A phone stand's arm folds from hanging to upright, 180°, and also twists about its length. This piece joins the two joints. Datum: the fold axis, arm hanging.

- Cap: two leaves, each 1.3 to 4.4 from the centre, radius 4.7, hole 3.1. Floor 5.25 below the axis; side walls 10.3 from the centre. Upright, the piece rests in a hollow of radius 11.75.
- Fold hardware: M3 x 18 screw (head 5.5 x 2), locknut 5.5 across flats and 4 high, disc springs 6.35 x 1.95 on a 6.4 x 0.3 shim. They press with 150 N.
- Arm: its end face is 11.9 below the axis, centred 11 behind it, 20 x 7.2, crowned 1 at the edges. A 4 mm steel pivot rises from it; a like shim and springs sit 6.2 above that face, under an M2 screw head.
- Hold 0.46 N m at the fold and 0.18 at the twist.
- 200,000 a year.

The fold's friction comes from faces, so the knuckle is split into three fingers round the two leaves. Four faces then slip under one 150 N stack, and I estimate 0.55 N m against the 0.46 asked. The slots leave 0.02 mm a side at the bolt's level and widen away from it for draft.

The screw's well is 6.6 across, the nut's pocket a hexagon. Both stop 5.7 from the centre, which leaves 1.3 mm of finger. That is enough, as a leaf lies right behind: 150 N on the shim's 24 mm² is 6 MPa of plain compression.

From the knuckle, of radius 5, the piece bends down at an outer radius of 11.5 to match the hollow, and runs into the arm's crowned section. A 4.06 bore, 6.2 mm long, guides the pivot below the twist springs' well.

It is moulded in ABS. Two side cores form the bolt hole, well, nut pocket and the flutes, 4.2 deep, that thin the thick bend.

The part in CadQuery (millimetres):

```python
"""Arm root."""

import math
import cadquery as cq

draft, core_draft = 1, 0.55
stack_well = 6.6
journal_d = 4
journal_play = 0.06
fold_y = 21
fold_z = 115.4
arm_y = 32
twist_z = 103.5
arm_w, arm_t, crown, knuckle_r, bend_r = 20, 7.2, 1, 5, 11.5
bolt_hole = 3.1
bolt_seat = 5.7
leaf_in, leaf_out, leaf_play, slot_end = 1.3, 4.4, 0.02, 6.6
twist_seat = 109.7


def tan(degrees):
    return math.tan(math.radians(degrees))


def arc_point(center, r, degrees):
    """The point of a circle at this angle."""
    a = math.radians(degrees)
    return center[0] + r * math.cos(a), center[1] + r * math.sin(a)


def level(z, y=0):
    """Workplane (x, y); it extrudes up."""
    return cq.Workplane("XY", origin=(0, y, z))


def side(x):
    """Workplane (y, z); it extrudes toward +x."""
    return cq.Workplane("YZ", origin=(x, 0, 0))


def crowned(profile, half):
    """A body across x whose profile(x, inset) shrinks toward both sides, as the arm's faces do."""
    inset = crown * (2 * half / arm_w) ** 2
    body = cq.Solid.makeLoft([profile(-half, inset), profile(0, 0), profile(half, inset)])
    return cq.Workplane(obj=body)


def root_profile(x, inset):
    """The root about the fold axis: a knuckle that bends down into the arm."""
    r, bend, hollow = knuckle_r - inset / 2, bend_r, 2.3 + inset / 4
    out, inner, end = arm_y - fold_y + arm_t / 2 - inset, arm_y - fold_y - arm_t / 2 + inset, twist_z - fold_z
    return (
        side(x)
        .moveTo(inner, -r - hollow)
        .lineTo(inner, end)
        .lineTo(out, end)
        .lineTo(out, r - bend)
        .threePointArc(arc_point((out - bend, r - bend), bend, 45), (out - bend, r))
        .lineTo(0, r)
        .threePointArc((-r, 0), (0, -r))
        .lineTo(inner - hollow, -r)
        .threePointArc(arc_point((inner - hollow, -r - hollow), hollow, 45), (inner, -r - hollow))
        .close()
        .val()
    )


def screw_well(z, more=0):
    """The twist screw's well; a notch takes away its thin back"""
    r, w = stack_well / 2 + more, 2 + more
    v = math.sqrt(r**2 - w**2)
    return (
        level(z, arm_y - fold_y)
        .moveTo(w, v)
        .lineTo(w, 5 + more)
        .lineTo(-w, 5 + more)
        .lineTo(-w, v)
        .threePointArc((0, -r), (w, v))
        .close()
        .val()
    )


def knuckle_slot():
    """Room for a leaf of the cap; it is narrowest on the bolt's level."""
    width, length = leaf_out - leaf_in + 2 * leaf_play, slot_end + 8
    more = 2 * 7.5 * tan(core_draft)
    return (
        cq.Workplane("XY", origin=(-(leaf_in + leaf_out) / 2, (slot_end - 8) / 2, -7.5))
        .rect(width + more, length + more)
        .workplane(offset=7.5)
        .rect(width, length)
        .workplane(offset=7.5)
        .rect(width + more, length + more)
        .loft(ruled=True)
    )


axis, end, half = arm_y - fold_y, twist_z - fold_z, arm_w / 2

outer, inner = ((2.1, -7), 10.3), ((5.9, -7), 3.7)
flute = (
    side(-half)
    .moveTo(12.4, -7)
    .threePointArc(arc_point(*outer, 71 / 2), arc_point(*outer, 71))
    .lineTo(*arc_point(*inner, 96))
    .threePointArc(arc_point(*inner, 96 / 2), (9.6, -7))
    .lineTo(9.6, end + 1.2)
    .lineTo(12.4, end + 1.2)
    .close()
    .val()
)
# The arcs run smoothly into the straight sides at z = -7; the other corners are round
corners = [v for v in flute.Vertices() if abs(v.Center().z + 7) > 0.01]
flute = flute.fillet2D(1.1, corners)
hollows = side(-half).add(flute).toPending().extrude(4.2, taper=draft).union(knuckle_slot())
part = crowned(root_profile, half).cut(hollows).cut(hollows.mirror("YZ"))

# Bolt: its hole, the well of its head and the nut's pocket
seat_depth = half - bolt_seat
head_well = cq.Solid.makeCone(
    stack_well / 2,
    stack_well / 2 + seat_depth * tan(core_draft),
    seat_depth,
    cq.Vector(bolt_seat, 0, 0),
    cq.Vector(1, 0, 0),
)
nut_pocket = side(-half).polygon(6, 2 * 2.82 / math.cos(math.radians(30))).extrude(seat_depth, taper=core_draft)
part = (
    part.cut(side(-half).circle(bolt_hole / 2).extrude(arm_w))
    .cut(cq.Workplane(obj=head_well))
    .cut(nut_pocket)
)

# Twist screw: its well and the journal's hole with a chamfered mouth
well_z = twist_seat - fold_z
well = cq.Solid.makeLoft([screw_well(well_z), screw_well(well_z + 12, 12 * tan(core_draft))], True)
mouth_r = (journal_d + 0.7) / 2
mouth = cq.Solid.makeCone(mouth_r, mouth_r - 0.35, 0.35, cq.Vector(0, axis, end), cq.Vector(0, 0, 1))
part = (
    part.cut(cq.Workplane(obj=well))
    .cut(level(end, axis).circle((journal_d + journal_play) / 2).extrude(8))
    .cut(cq.Workplane(obj=mouth))
)

result = part
```
